- The lower shell of a spraying drone's nose keeps rinse water and chemicals off the electronics above it.
- Datum: z = 0 is the underside of the metal plate it hangs from; x from the centreline, y forward from the aircraft's middle.
- The cover above is 376 mm wide at the arm hinges and ends at y = 334. Its rim lies at z = 63 back to front as far as y = 195, then falls straight to z = 1 at the tip. A 1 mm foam seal goes between.
- The plate has M3 threads for the shell at (±92, 166) and (±48, 288).
- A 0.4 kg pump hangs under the shell from the plate at x = -54 and -14, y = 150 and 214; a flow meter at (36, 212) and (88, 212).
- Leg sockets of 28 mm pass at (±118.8, 214), raked 16° forward and splayed 8°.
- Rails and hinges enter at the rear corners, outside x = ±99.
- Also carried: a small camera, two antennas. 500 a year.

A faceted shell with this many posts and openings suits moulding. ASA stands sunlight without paint; the wall is 2.5 mm, and the sides lean 1.5° so that it leaves the mould.

The pump must not hang on plastic. Six hollow posts rise 24.5 mm from the floor to the plate, so the long pump and meter screws squeeze the posts and pull on metal. The shell's own four screws sit in deep wells, with 2.5 mm of wall clamped against the plate.

Its rim runs 1 mm below the cover's, which leaves the seal its gap. The rear corners are notched for rails and hinges, low enough to let a hinge pin's clip slide out sideways. The leg openings are slots 29 mm wide, lengthened along the legs' slant.

Water that still gets in leaves through two 5 mm drains near the rear. Leads pass the floor in holes for rubber grommets. The antenna holes are drilled later, because they lie across the mould's pull.

Three kinds of opening would let a rinsing jet in, so each gets a seal. The legs come straight up through the floor, so each slot is 41 mm long and leaves 9 mm open behind its socket and 1 mm before it. A plug behind the socket would miss the front, so a collar of closed-cell sponge covers the whole slot from below. It is 53 x 41 mm and 8 mm thick, with a 26 mm hole 4 mm forward of its middle. It is pulled onto the socket before the legs go up, then glued to the socket and the floor's underside. It laps the floor by 6 mm, but by only 2.6 mm at the shell's side, where the floor ends.

The 14 mm hole at (-96, 246) would stand open round its two 3 mm leads, so it takes a split grommet with two 3 mm bores.

The notches leave a 4 mm slit under the plate round each rear corner, which the hinge pin's clip needs. Sponge strip 8 mm wide and 6 mm high shuts it, glued to the shell's edge and the plate once the clips are on. It is trimmed to the wall's 2.5 mm at the clip, and cut to clear the plate's screw heads. Whoever takes an arm off peels the strip away at its pin and glues in a new piece afterwards.

CAD program (FreeCAD, mm):

```python
"""Nose tub. Heights are the aircraft's: the plate's underside, z = 0 in the brief, lies at z = 329 here."""

import math
import FreeCAD as App
import Part
from FreeCAD import Vector

FRONT_Z = 360  # arm axis
GAP, PLATE = 56, 3  # two plates and the room between them make a bulkhead
DECK = GAP / 2 + PLATE
WALL, GASKET, TUB_DRAFT = 2.5, 1, 1.5
NOSE_SEAM, NOSE_TIP, NOSE_KNEE = FRONT_Z + DECK + GASKET, (334, 330), 195
EAR = [(124, 128), (168, 119), (181, 119), (188, 128), (186, 137)]
NOSE_PLAN = [*EAR, (143.5, NOSE_KNEE), (141, 257), (82, 310), (60, NOSE_TIP[0])]
NOSE_FLOOR = 302
NOTCH_X = 99  # the tubs are open from here outward, for rails, cables and hinges
NOSE_TUB_SCREWS = [(92, 166), (48, 288)]
DRAINS = [(105, 150), (-105, 150)]  # in the nose's floor
ANTENNA_AT = (88, 304, 316)
FRONT_LEAD_HOLE = (-96, 246)  # takes a split grommet with two 3 mm bores
FLOOR_HOLES = [(-47, 241), (-21, 237), (21, 237), (0, 282)]  # pump power, pump data, meter lead, camera lead
CAMERA_AT = (0, 312, 279)
LEG_X = 165
LEG_SPLAY = 8
LEG_TOP_Y, LEG_TOP_Z, LEG_RAKE = 214, FRONT_Z - DECK, 16
CUP_D = 28
PUMP_AT, METER_AT = (-34, 182), (62, 212)  # both hang under the nose, so that no liquid enters it
PUMP_SCREWS = [(PUMP_AT[0] + x, PUMP_AT[1] + y) for x in (-20, 20) for y in (-32, 32)]
METER_SCREWS = [(METER_AT[0] + x, METER_AT[1]) for x in (-26, 26)]
GROMMET_HOLE = 8
CLEAR = {3: 3.4, 4: 4.5, 5: 5.5, 6: 6.6}
UP = Vector(0, 0, 1)


def cos(angle):
    return math.cos(math.radians(angle))


def tan(angle):
    return math.tan(math.radians(angle))


def both_sides(points):
    return [(s * p[0], *p[1:]) for p in points for s in (1, -1)]


def closed(half):
    """The whole outline from its right half."""
    return [*half, *[(-p[0], *p[1:]) for p in half[::-1] if p[0]]]


def outline(points):
    points = [Vector(*p) for p in points]
    return Part.makePolygon(points + points[:1])


def rod(at, along, d, length, end_d=None):
    if end_d is not None:
        return Part.makeCone(d / 2, end_d / 2, length, Vector(*at), along)
    return Part.makeCylinder(d / 2, length, Vector(*at), along)


def leg_point(side, z):
    """The leg's centre line at height z."""
    y = LEG_TOP_Y + (LEG_TOP_Z - z) / cos(LEG_SPLAY) * tan(LEG_RAKE)
    return Vector(side * (LEG_X - z * tan(LEG_SPLAY)), y, z)


def nose_seam(y):
    return NOSE_SEAM + (NOSE_TIP[1] - NOSE_SEAM) * max(0, y - NOSE_KNEE) / (NOSE_TIP[0] - NOSE_KNEE)


def walls(rim, lean, inset, z0, z1):
    """Flat walls through a rim of (x, y, z), leaning inward by the angle as they rise."""
    def meet(a, b, c, d):
        return a + (b - a) * ((c - a).cross(d - c).z / (b - a).cross(d - c).z)

    def section(z):
        lines = []
        for p, q in zip(rim, rim[1:] + rim[:1]):
            inward = Vector(p[1] - q[1], q[0] - p[0], 0).normalize()
            lines.append([Vector(v[0], v[1], z) + inward * (inset + tan(lean) * (z - v[2])) for v in (p, q)])
        return outline([meet(*lines[k - 1], *lines[k]) for k in range(len(lines))])

    return Part.makeLoft([section(z0), section(z1)], True, True)


def under_seam(lift=0):
    """All that lies below the seam between tub and cover."""
    line = [(-260, y, nose_seam(y) + lift) for y in (60, NOSE_KNEE, 400)]
    return Part.Face(outline([*line, (-260, 400, 200), (-260, 60, 200)])).extrude(Vector(520, 0, 0))


NOSE_RIM = closed([(x, y, nose_seam(y)) for x, y in NOSE_PLAN])


def tub_body(inset):
    belly = outline(closed([(144, 400, NOSE_FLOOR + inset), (200, 400, NOSE_FLOOR + 23 + inset), (200, 400, 400)]))
    body = walls(NOSE_RIM, -TUB_DRAFT, inset, NOSE_FLOOR - 2, NOSE_SEAM + 4)
    return body.common(Part.Face(belly).extrude(Vector(0, -300, 0)))


def well(x, y, seat, size, grow=0):
    """The room for a screw's head, which opens downward; grown, the boss round it."""
    d = 2 * size + 0.4 + 2 * grow
    return rod((x, y, seat - (0 if grow else WALL)), -UP, d, 70, d + 140 * tan(1))


def well_holes(screws, d):
    return [rod((x, y, seat + 1), -UP, d, WALL + 2) for x, y, seat in screws]


def corner_notches():
    """They reach below the plates, so that a hinge pin's clip slides out sideways."""
    low = FRONT_Z - DECK - 4

    def section(side, out, z):
        points = [(NOTCH_X - out, 100), (220, 100), (220, NOSE_KNEE - 2 + out), (120, NOSE_KNEE - 2 + out), (120, 140), (NOTCH_X - out, 140)]
        return outline([(side * x, y, z) for x, y in points])

    return [Part.makeLoft([section(s, 0, low), section(s, 1.5, low + 70)], True, True) for s in (1, -1)]


def cup_openings(floor):
    """Where the leg cups rise through a tub's floor. They come straight up, so the slots are long; in the nose, sponge collars shut them from below."""
    slots = []
    r = (CUP_D + 1) / 2
    for side in (1, -1):
        top, low = leg_point(side, LEG_TOP_Z), leg_point(side, floor)
        run = Vector(low.x - top.x, low.y - top.y, 0)
        middle = Vector((top.x + low.x) / 2, (top.y + low.y) / 2, floor - 1)
        half = (run.Length + 3) / 2
        along = run.normalize()
        across = UP.cross(along) * r
        a, b = middle - along * half, middle + along * half
        slot = Part.Wire([
            Part.LineSegment(a - across, b - across).toShape(),
            Part.Arc(b - across, b + along * r, b + across).toShape(),
            Part.LineSegment(b + across, a + across).toShape(),
            Part.Arc(a + across, a - along * r, a - across).toShape(),
        ])
        slots.append(Part.Face(slot).extrude(Vector(0, 0, WALL + 1.4)))
    return slots


def antenna_hole(side):
    """Square to the tub's cheek."""
    p, q = [Vector(side * x, y, nose_seam(y)) for x, y in NOSE_PLAN[-3:-1]]
    up = Vector(side * (q.y - p.y), side * (p.x - q.x), 0).normalize() * tan(TUB_DRAFT) + UP
    out = ((q - p).cross(up) * side).normalize()
    at = Vector(side * ANTENNA_AT[0], *ANTENNA_AT[1:])
    at = at - out * (at - p).dot(out)
    return rod(at + out, -out, 6.5, WALL + 1.5)


CAMERA_SCREWS = both_sides([(30, CAMERA_AT[1] - 2)])
NOSE_TUB_WELLS = [(x, y, FRONT_Z - DECK) for x, y in both_sides(NOSE_TUB_SCREWS)]

tub = tub_body(0).common(under_seam(-GASKET)).cut(tub_body(WALL))

# screw bosses and posts
boss_room = tub_body(WALL / 2)
bosses = [well(*w, 4, 2).common(boss_room) for w in NOSE_TUB_WELLS]
posts = [rod((*p, NOSE_FLOOR + 1), UP, 8.4, FRONT_Z - DECK - NOSE_FLOOR - 1, 7.8) for p in PUMP_SCREWS + METER_SCREWS]
tub = tub.fuse(bosses + posts).removeSplitter()

tub = tub.cut([well(*w, 4) for w in NOSE_TUB_WELLS])
tub = tub.cut(well_holes(NOSE_TUB_WELLS, CLEAR[3]))
tub = tub.cut([rod((*p, NOSE_FLOOR), UP, CLEAR[3] + 0.6, FRONT_Z - DECK - NOSE_FLOOR, CLEAR[3]) for p in PUMP_SCREWS + METER_SCREWS])
tub = tub.cut(corner_notches() + cup_openings(NOSE_FLOOR))

# holes in the floor and the cheeks
holes = [*((p, CLEAR[3]) for p in CAMERA_SCREWS), *((p, GROMMET_HOLE) for p in FLOOR_HOLES), (FRONT_LEAD_HOLE, 14), *((p, 5) for p in DRAINS)]
tub = tub.cut([rod((*at, NOSE_FLOOR - 1), UP, d, WALL + 2) for at, d in holes])
tub = tub.cut([antenna_hole(s) for s in (1, -1)])

result = tub.removeSplitter()
Part.show(result)
```
